The outer part of a robot's index or ring finger needs a stiff core inside its silicone glove. It turns by 80° on a 2 mm pin in a fork slot 5.6 mm wide, hollowed to 7 mm radius about that pin, which is the datum with x toward the fingertip. A steel link 1 mm thick curls it, pushing with up to 30 N on a 1.5 mm pin 4 mm from the datum, at 139° from x toward the back of the hand. The glove's finger reaches 41 mm past the joint and is 16.6 mm thick there and 14.6 at 23 mm. With both hands that makes 240 a year.

One rigid piece replaces the two outer bones of a finger, because a single push link can curl only one joint.

At the joint it is a 5 mm thick disc of 6.7 mm radius, which leaves 0.3 mm to the fork all round. A slit of 1.6 mm splits the disc, so the link pushes in the middle plane and doesn't twist the finger. The link's pin then bears on two cheeks of 1.7 mm: 30 / (1.5 × 3.4) = 6 MPa, which PA12 carries.

Beyond the fork it becomes a round bar of 10.2 mm diameter and ends 27 mm from the joint. The last 14 mm of the finger is silicone alone, so the fingertip feels soft.

I have it sintered and then ream the two holes that matter: 2.1 mm to run freely on the joint's pin, and 1.48 mm to grip the link's.

The part in CadQuery (millimetres):

```python
"""Finger tip link. Middle and end links in one"""

import math
import cadquery as cq

NIP = 0.02
FINGERS = {"Finger": (37, 23, 18, 8.3), "Middle finger": (40, 27, 19, 8.3), "Little finger": (28, 18, 16, 8), "Thumb": (32, 16, 18, 9.4)}  # three links, radius
FINGER_SKIN = 1.6
TIP_R = 5.1
TIP_W = 5
SLIT = 1.6
CROSS_ARM = 4
TIP_ANGLE = 139
FINGER_PIN = 2
CROSS_PIN = 1.5
PIN_PLAY = 0.1


def polar(r, angle):
    return r * math.cos(math.radians(angle)), r * math.sin(math.radians(angle))


TIP_PIN = polar(CROSS_ARM, TIP_ANGLE)


def knuckle(kind):
    """The ball of the middle joint, which the glove slides over."""
    return FINGERS[kind][3] - FINGER_SKIN


kind = "Finger"

length, r = FINGERS[kind][1] + 4, knuckle(kind)

ball = cq.Workplane("XZ").sphere(r).intersect(cq.Workplane("XY").box(24, TIP_W, 24))
neck = cq.Workplane("XY").box(r + 1, TIP_W, 7, centered=(False, True, True))
tip = (
    cq.Workplane("YZ")
    .workplane(offset=r + 0.3)
    .circle(TIP_R)
    .extrude(length - r - 0.3)
    .faces(">X")
    .chamfer(1)
)
slit = (
    cq.Workplane("XY")
    .box(12 + CROSS_ARM + 2.3, SLIT, 24, centered=(False, True, True))
    .translate((-12, 0, 0))
)
finger_pin = cq.Workplane("XZ").circle((FINGER_PIN + PIN_PLAY) / 2).extrude(8, both=True)
cross_pin = cq.Workplane("XZ").center(*TIP_PIN).circle((CROSS_PIN - NIP) / 2).extrude(8, both=True)

link = ball.union(neck).union(tip).cut(slit).cut(finger_pin).cut(cross_pin)

result = link
```
